In a wind-up toy one gear drives two pinions, which should turn about three times as fast as it does. Each pinion's axis is 53 mm from the gear's. The pinions have 13 teeth of module 2 and 20 degrees pressure angle, are 5 mm thick, and have their profile moved out by 0.5 mm. The gear runs free on a 19 mm journal 5 mm long. It also carries two pawl pivots, pins of 4.8 mm diameter standing 22 mm from the axis on opposite sides. The worst torque is 320 N mm, taken through the pawls. Assembly by a child can leave the gear up to 0.5 mm off along its axis, and it should stay in full mesh. There is no lubrication. We make 20,000 toys a year with one gear in each.

The centre distance settles the tooth count: 2 x 53 / 2 - 13 = 40 teeth, a ratio of 3.08. As the pinion's profile is moved out by 0.5 mm, the gear's is moved in by the same amount, and the centres stay at 53 mm. That makes it 83 mm over the tips.

The gear is laser-cut from 3 mm MDF. At that thickness it has about 1 mm to spare on each side within the 5 mm pinions, so an error of 0.5 mm costs no tooth width. If one tooth took all the load, it would see 320 / 40 = 8 N, or 8 / (3 x 2 x 0.4) = 3.3 MPa in bending, low for this board. The teeth are thinned for 0.4 mm of backlash in the pair, since dry cut edges must not bind.

The bore of 19.4 mm runs with 0.4 mm of play. The pivot holes are 5 mm, with nearly 10 mm of board between them and the bore.

CAD program (build123d, mm):

```python
"""Large gear."""

from math import acos, cos, degrees, radians, tan
from build123d import *

THIN = 3
FIT = 0.2  # a pivot hole over its pin, in diameter
HOLE_D = 19.4  # every bearing hole
MODULE = 2
GEAR_TEETH = 40
PRESSURE_ANGLE = 20
SHIFT = 0.25  # out on the pinion, in on the gear
ADDENDUM, DEDENDUM = 1, 1.25
BACKLASH = 0.4
PAWL_AT = 22
STUD_D = 4.8


def gear_outline(teeth, shift):
    """A spur gear with a tooth on +x; each flank is an arc through three points of the involute."""
    pressure, pitch = radians(PRESSURE_ANGLE), MODULE * teeth / 2
    base, tip, root = pitch * cos(pressure), pitch + MODULE * (shift + ADDENDUM), pitch + MODULE * (shift - DEDENDUM)
    half = 90 / teeth + degrees((2 * shift * MODULE * tan(pressure) - BACKLASH / 2) / (2 * pitch) + tan(pressure) - pressure)
    start = max(base, root + MODULE / 4)
    flank = [(r, half - degrees(tan(acos(base / r)) - acos(base / r))) for r in (start, (2 * start + tip) / 3, tip)]
    foot, gap = (root, flank[0][1]), (root, 180 / teeth)
    with BuildSketch() as gear:
        with BuildLine():
            for k in range(teeth):
                def at(point, side, tooth=k):
                    return Vector(point[0], 0).rotate(Axis.Z, tooth * 360 / teeth + side * point[1])
                for side in (-1, 1):
                    Line(at(foot, side), at(flank[0], side))
                    ThreePointArc([at(point, side) for point in flank])
                Line(at(flank[2], -1), at(flank[2], 1))
                ThreePointArc(at(foot, 1), at(gap, 1), at(foot, -1, k + 1))
        make_face()
    return gear.sketch


with BuildPart() as gear:
    with BuildSketch():
        add(gear_outline(GEAR_TEETH, -SHIFT))
        Circle(HOLE_D / 2, mode=Mode.SUBTRACT)
        with PolarLocations(PAWL_AT, 2):
            Circle((STUD_D + FIT) / 2, mode=Mode.SUBTRACT)
    extrude(amount=THIN)

result = gear.part
```
